- Closes the belt chamber in each side of a robot's wrist and takes knocks. Datum: the cheek's outer face, z = 0, with the front pulley's axis at x = y = 0.
- Cheek outline: 112 mm radius round the origin, 70 mm radius round y = -280, joined by tangents. Its rim is 12 mm wide.
- Nine M5 threads in the rim: (0, 106), (±96, 45), (±96, -75), (±78, -190), (±52, -317).
- Under the cover: pulleys and shafts up to z = 30, at y = 0 and at y = -280 on one side of the wrist or -205 on the other; a belt roller up to z = 25 near y = -120.
- A hose holder stands on the outside at y = -140, with two M5 screws 42 mm apart. Either side of the wrist may carry it.
- Dust, fluff and disinfectant outside.
- 800 a year.

A deep, closed shape at 800 a year suits sand casting; A356 is light and resists knocks better than thin sheet. The cover is a hood 38 mm high on a 7 mm flange that follows the cheek. Its sides slope by 5° or more, so pattern and core draw easily, and the outer top edge is rounded.

The roof is 4.5 mm thick, with its inside at z = 33.5, so it clears the shafts by 3.5 mm. The side walls are 5.5 mm at the flange.

Two bosses hang from the roof for the holder's M5 threads. They are 12 mm deep and end at z = 26, above the roller. Being thicker than the roof that feeds them, they would freeze last and shrink, so each gets an iron chill in the core.

Every screw head has a spot face 1 mm deep, as the cast surface slopes or is rough. Both covers are alike, so the holder can go on either. Its holes go right through the roof, so on the other cover two M5 screws, short enough to clear the roller, close them with thread locker.

Left rough and set on dry, the flange would let dust and disinfectant in to the belt. So it is cast 3 mm thicker, its underside is milled flat, and the cover is set on a bead of liquid sealant. The bead runs inside the ring of screws, as wet dirt can creep in under their heads. Each time the cover comes off, both faces are cleaned and a new bead is laid.

CAD program (build123d, mm):

```python
"""Belt cover."""

import functools
import math
from collections import namedtuple
from build123d import *

CUT = Mode.SUBTRACT
HERE, FLIP = Location(), Rot(180, 0, 0)
PITCH = {3: 0.5, 4: 0.7, 5: 0.8, 6: 1, 8: 1.25, 10: 1.5, 12: 1.75, 16: 2, 20: 2.5, 24: 3}
CLEARANCE = {3: 3.4, 4: 4.5, 5: 5.5, 6: 6.6, 8: 9, 10: 11, 12: 13.5, 16: 17.5, 20: 22, 24: 25}
Drilling = namedtuple("Drilling", "at d depth tap pitch tap_depth through reamed flat", defaults=(0, 0, 0, True, False, False))


def up(z):
    return Pos(0, 0, z)


def polar(radius, angle):
    return radius * math.cos(math.radians(angle)), radius * math.sin(math.radians(angle))


def outline(corners):
    """A sketch through corners (x, y) or (x, y, radius)."""
    edges, joints = [], []
    for before, corner, after in zip([corners[-1], *corners], corners, [*corners[1:], corners[0]]):
        p, radius = Vector(*corner[:2]), corner[2] if len(corner) > 2 else 0
        if not radius:
            joints.append((p, p))
            continue
        a, b = (Vector(*before[:2]) - p).normalized(), (Vector(*after[:2]) - p).normalized()
        half = math.acos(a.dot(b)) / 2
        joints.append((p + a * radius / math.tan(half), p + b * radius / math.tan(half)))
        edges.append(Edge.make_three_point_arc(joints[-1][0], p + (a + b).normalized() * radius * (1 / math.sin(half) - 1), joints[-1][1]))
    edges += [Edge.make_line(a[1], b[0]) for a, b in zip(joints, [*joints[1:], joints[0]]) if (a[1] - b[0]).length > 1e-6]
    return Face(Wire(edges))


def lobe(r0, r1, span):
    """A sketch round two circles, r0 at the origin and r1 at y = -span."""
    lean = math.degrees(math.asin((r0 - r1) / span))
    (x0, y0), (x1, y1) = polar(r0, -lean), polar(r1, -lean)
    return Face(Wire([Edge.make_three_point_arc((x0, y0), (0, r0), (-x0, y0)), Edge.make_line((-x0, y0), (-x1, y1 - span)),
                      Edge.make_three_point_arc((-x1, y1 - span), (0, -span - r1), (x1, y1 - span)), Edge.make_line((x1, y1 - span), (x0, y0))]))


def spun(corners, at=HERE, mode=Mode.ADD):
    """Revolves corners (r, z) or (r, z, radius) about the z axis of a place."""
    revolve(at * Plane.XZ.location * outline(corners), Axis(at.position, Plane(at).z_dir), mode=mode)


def bored(face, points, d, depth, through=True, reamed=False):
    return [Drilling(face * Pos(*p), d, depth, through=through, reamed=reamed) for p in points]


def cleared(face, points, size, depth):
    return bored(face, points, CLEARANCE[size], depth)


def tapped(face, points, size, depth, through=False, pitch=0):
    pitch = pitch or PITCH[size]
    return [Drilling(face * Pos(*p), round(size - pitch + 0.01, 1), depth + (0 if through else 2 * pitch), size, pitch, depth, through) for p in points]


def drill(holes):
    """Cuts holes down from their places; threads stand at the major diameter, and blind holes end in the drill's point."""
    tools = []
    for hole in holes:
        r = hole.d / 2
        side = [(hole.tap / 2, 0.5), (hole.tap / 2, -hole.tap_depth)] if hole.tap else [(r, 0.5), (r, -hole.depth)]
        if hole.tap and not hole.through:
            side += [(r, -hole.tap_depth), (r, -hole.depth)]
        tip = (0, -hole.depth - (0 if hole.through else 0.6 * r))
        tools.append(hole.at * Solid.revolve(Plane.XZ.location * outline([(0, 0.5), *side, tip]), 360, Axis.Z))
    add(tools, mode=CUT)


HOLDER_BOLTS = [(-21, 0), (21, 0)]
A5_APEX = -280
CHEEK_R = 112
CHEEK_END_R = 70
COVER_T, COVER_H = 7, 38  # from the flange's underside, which is milled flat for liquid sealant
COVER_BOLTS = ([polar(CHEEK_R - 6, a) for a in (25, 90, 155)] + [(side * (CHEEK_R - 4.9 - 0.152 * back), -back) for side in (-1, 1) for back in (75, 190)]
               + [(x, y + A5_APEX) for x, y in (polar(CHEEK_END_R - 6, a) for a in (-35, -145))])
COVER_HOLDER, COVER_BOSS_H = Pos(0, -140, COVER_H), 12
SPOT_D, SPOT_DEPTH = 9.5, 1  # every screw head bears on a spot face
COVER_SPOTS = [Drilling(face * Pos(*p), SPOT_D, SPOT_DEPTH, flat=True) for face, points in ((up(COVER_T), COVER_BOLTS), (COVER_HOLDER, HOLDER_BOLTS)) for p in points]
COVER_HOLES = cleared(FLIP, [(x, -y) for x, y in COVER_BOLTS], 5, COVER_T) + tapped(COVER_HOLDER * up(-COVER_BOSS_H) * FLIP, HOLDER_BOLTS, 5, COVER_BOSS_H, True)


@functools.cache
def belt_cover_casting():
    def rim(inset, z):
        return up(z) * lobe(CHEEK_R - inset, CHEEK_END_R - inset, -A5_APEX)

    with BuildPart() as part:
        loft([rim(10.5, 0), rim(14, COVER_H)])
        fillet(part.edges().group_by(Axis.Z)[-1], 9)
        loft([rim(0, 0), rim(0.3, COVER_T)])
        loft([rim(16, 0), rim(21, COVER_H - 4.5)], mode=CUT)
        for bolt in HOLDER_BOLTS:
            spun([(0, -2), (7, -2), (6, -COVER_BOSS_H), (0, -COVER_BOSS_H)], COVER_HOLDER * Pos(*bolt))
    return part.part


with BuildPart() as part:
    add(belt_cover_casting())
    drill(COVER_SPOTS)
    drill(COVER_HOLES)

result = part.part
```
